We need a lid for the hydrogen feed in a 316L fuel cell plate, 2,400 a year. Measure from the plate's centre and middle plane.

The feed is a slot 3 mm wide, open downwards at z -0.5. It runs from the port (13 mm bore at -24, 85) to (13.4, 63.4), with a branch from (0, 71.1) to (-13.4, 63.4).

The plate's lower face must carry on across the lid within 0.05 mm:
- port collar, 14 mm across, to z -2.5
- seal groove out to 11.5 mm radius, floor at z -1.3
- bare floor at z -1.5
- from y 73.9 (70.9 beyond the 45° step near x ±12) inwards, ribs to z -2.5 between channels 1.5 mm wide, 2.6 mm apart from x 0, floor at z -1.9

A 2 mm post at (-6, 79) stays clear. Hydrogen inside is 0.5 bar above the air outside, in warm acid water, and no leak is allowed. Moulding the seal puts 17 MPa on the groove floor.

A lid finished on its own would have to match collar, groove and ribs within 0.05 mm after fixing. So it starts as a plain forked blank, laser-cut from 2.5 mm sheet, and is welded into the plate before the lower face is milled. One pass then cuts both, and no step is left.

It is 316L like the plate, so the two weld well and resist the acid alike. A gas-tight weld follows the seam from bore edge to bore edge.

The width is 4.8 mm. That laps the 3 mm slot by 0.9 mm a side, enough for a ledge under the seam, and stays 0.4 mm clear of the post. Finished, the lid is 2 mm thick at collar and ribs, 1.4 mm under the channels and 0.8 mm under the seal groove. There the moulding pressure gives 17 x 3² / (2 x 0.8²) = 120 MPa with the edges held by the weld, under the steel's yield. The port end follows the bore.

CAD program (OpenSCAD, mm):

```openscad
// Long port cover.

$fn = 96;

WIDTH = 80;
LENGTH = 200;
RIM_Z = 1.5;  // face of the rim
RIB_Z = 2.5;  // tops of ribs and collars
PORT_X = 24;
PORT_Y = 85;
PORT_D = 13;
COLLAR_D = 14;
LANES = 23;
PITCH = 2.6;
CHANNEL_W = 1.5;
CHANNEL_DEPTH = 0.6;
FIELD_Y = 69;
HEADER_X = 8.5;
HEADER_STEP = 3;
TURN_RADII = [3, 2, PITCH / 2];  // outermost first
MIDDLE_RIBS = 6;
BEAD_W = 4;
GROOVE_DEPTH = 0.2;
GROOVE_LAND = 0.5;  // the mould shuts on the land beside the bead
FEED_H = 1;
SEAT_W = 5;
COVER_PLAY = 0.2;
RIB_W = PITCH - CHANNEL_W;
FIELD_X = (LANES - 1) * PITCH / 2;
MIDDLE_X = MIDDLE_RIBS * PITCH / 2;
HEADER_Y = FIELD_Y + HEADER_STEP;
STEP_X = HEADER_X + HEADER_STEP;
NEST_X = (MIDDLE_X + FIELD_X) / 2;
AIR_LENGTH = 2 * (HEADER_Y + RIB_W) + CHANNEL_W;
RING_R = (COLLAR_D + BEAD_W) / 2;
SEAT_DEPTH = RIB_Z - FEED_H / 2;
HYDROGEN_PORT = [-PORT_X, PORT_Y];

// Middle of the innermost turn's corner
INNER = len(TURN_RADII) - 1;
TURN_INSET = TURN_RADII[INNER] * (1 - sqrt(0.5));
TURN_CORNER = [
    NEST_X - (FIELD_X - MIDDLE_X) / 2 + INNER * PITCH + TURN_INSET,
    FIELD_Y - INNER * PITCH - TURN_INSET
];

// The stem runs from the port to one turn; a branch leaves it at x = 0 for the other
FORK = HYDROGEN_PORT
    + (TURN_CORNER - HYDROGEN_PORT) * PORT_X / (PORT_X + TURN_CORNER[0]);
HYDROGEN_FEED = [
    [HYDROGEN_PORT, TURN_CORNER],
    [FORK, [-TURN_CORNER[0], TURN_CORNER[1]]]
];

eps = 0.01;

module feed_plan(lines, width) {
    for (line = lines)
        hull()
            for (point = line)
                translate(point) circle(d = width);
}

// The field with its border rib
module pad_plan() {
    offset(r = CHANNEL_W / 2 + RIB_W)
        polygon([
            [-FIELD_X, 0], [FIELD_X, 0], [FIELD_X, FIELD_Y],
            [STEP_X, FIELD_Y], [HEADER_X, HEADER_Y],
            [-HEADER_X, HEADER_Y], [-STEP_X, FIELD_Y], [-FIELD_X, FIELD_Y]
        ]);
}

// Air side of the plate, around the hydrogen port and the air field
module body() {
    difference() {
        union() {
            difference() {
                translate([-WIDTH / 2, -LENGTH / 2, -RIM_Z])
                    cube([WIDTH, LENGTH, RIM_Z]);
                // seal groove
                translate([HYDROGEN_PORT[0], HYDROGEN_PORT[1], -RIM_Z - eps])
                    cylinder(r = RING_R + BEAD_W / 2 + GROOVE_LAND, h = GROOVE_DEPTH + eps);
            }
            // collar keeps the ring out of the port
            translate([HYDROGEN_PORT[0], HYDROGEN_PORT[1], -RIB_Z])
                cylinder(d = COLLAR_D, h = RIB_Z);
            // pad of the air field
            translate([0, 0, -RIB_Z])
                linear_extrude(RIB_Z) pad_plan();
        }
        // port
        translate([HYDROGEN_PORT[0], HYDROGEN_PORT[1], -RIB_Z - eps])
            cylinder(d = PORT_D, h = RIB_Z + 2 * eps);
        // air channels
        for (i = [0 : LANES - 1])
            translate([i * PITCH - FIELD_X - CHANNEL_W / 2, -AIR_LENGTH / 2 - eps, -RIB_Z - eps])
                cube([CHANNEL_W, AIR_LENGTH + 2 * eps, CHANNEL_DEPTH + eps]);
    }
}

// cover
intersection() {
    translate([0, 0, -RIB_Z])
        linear_extrude(SEAT_DEPTH)
            feed_plan(HYDROGEN_FEED, SEAT_W - COVER_PLAY);
    body();
}
```
